A painted metal column, 178 mm in diameter, slides 480 mm up and down through a fixed plastic collar, without turning. Between them is a gap of 3 mm. Close it, so that dust is wiped off the column and stays out of the machine, and do not scratch the paint.

Your piece goes under the collar's lower rim, a flat ring from 184 to 189.6 mm diameter. Collar and wiper are put in together from above, through a 208 mm hole.

Near the end of its downward travel the column brings six screw heads past, 5.7 mm across and 1.7 mm high, at 38 degrees to either side of the bearings 0, 120 and 240. They must not catch. Three open windows, 70 mm wide, pass by too.

The column moves at 25 mm/s, a few times a day, with traces of peroxide about. 300 a year.

Felt wipes paint without scratching it, gives way to small errors of roundness, and needs no lubricant. The wiper is two flat rings, 3 mm and 1 mm thick, each cut in one stroke with a steel-rule die, which is cheap enough for 300 a year.

The inner diameter is 177.4 mm, so the felt presses on the column by 0.3 mm wherever there is metal, with little drag on the lift, and dips no deeper into the open windows. The outer diameter is 196 mm. That covers the collar's whole rim for gluing and still passes the 208 mm hole.

Six round notches of 8 mm in the thick ring, centred on the column's surface, let the screw heads through with more than 1 mm on each side. They cut 4.3 mm into the ring and leave 5 mm of felt behind them, so it stays in one piece when handled.

Alone, the notched ring would not close the whole gap. Each notch would leave a hole of about 8 by 3 mm between column and collar, and a strip of paint 8 mm wide that is not wiped: together 48 mm of the column's girth of 559 mm. So a second felt ring, 1 mm thick, is glued under it, with the same two diameters and, in place of each notch, a radial slit 4 mm long from the inner edge. Its thin lips bend down out of the heads' way, or up into the notches, where 1.3 mm is free between head and collar. Only the outer 5 mm of the two rings are glued together, so the lips stay free and no glue comes near the paint.

The model, in CadQuery:

```python
"""Neck wiper."""

from math import cos, radians, sin
import cadquery as cq

SIDES = (-1, 1)
neck_r = 89
neck_bearings = (0, 120, 240)
neck_screw_bearings = [b + side * 38 for b in neck_bearings for side in SIDES]


def polar(bearing, r):
    return r * sin(radians(bearing)), -r * cos(radians(bearing))


def ring_of(bearings, r):
    return [polar(b, r) for b in bearings]


wiper = (
    cq.Workplane("XY")
    .circle(neck_r + 9)
    .circle(neck_r - 0.3)
    .extrude(3)
    .pushPoints(ring_of(neck_screw_bearings, neck_r))
    .circle(8 / 2)
    .cutBlind(3)
)

# the thin ring closes the notches, and its lips let the screw heads through
lips = cq.Workplane("XY").circle(neck_r + 9).circle(neck_r - 0.3).extrude(-1)
for b in neck_screw_bearings:
    slit = (
        cq.Workplane("XY")
        .center(0, -neck_r)
        .rect(0.2, 7.4)  # a knife cut 4 into the felt, drawn 0.2 wide
        .extrude(-1)
        .rotate((0, 0, 0), (0, 0, 1), b)
    )
    lips = lips.cut(slit)

result = wiper.union(lips)
```
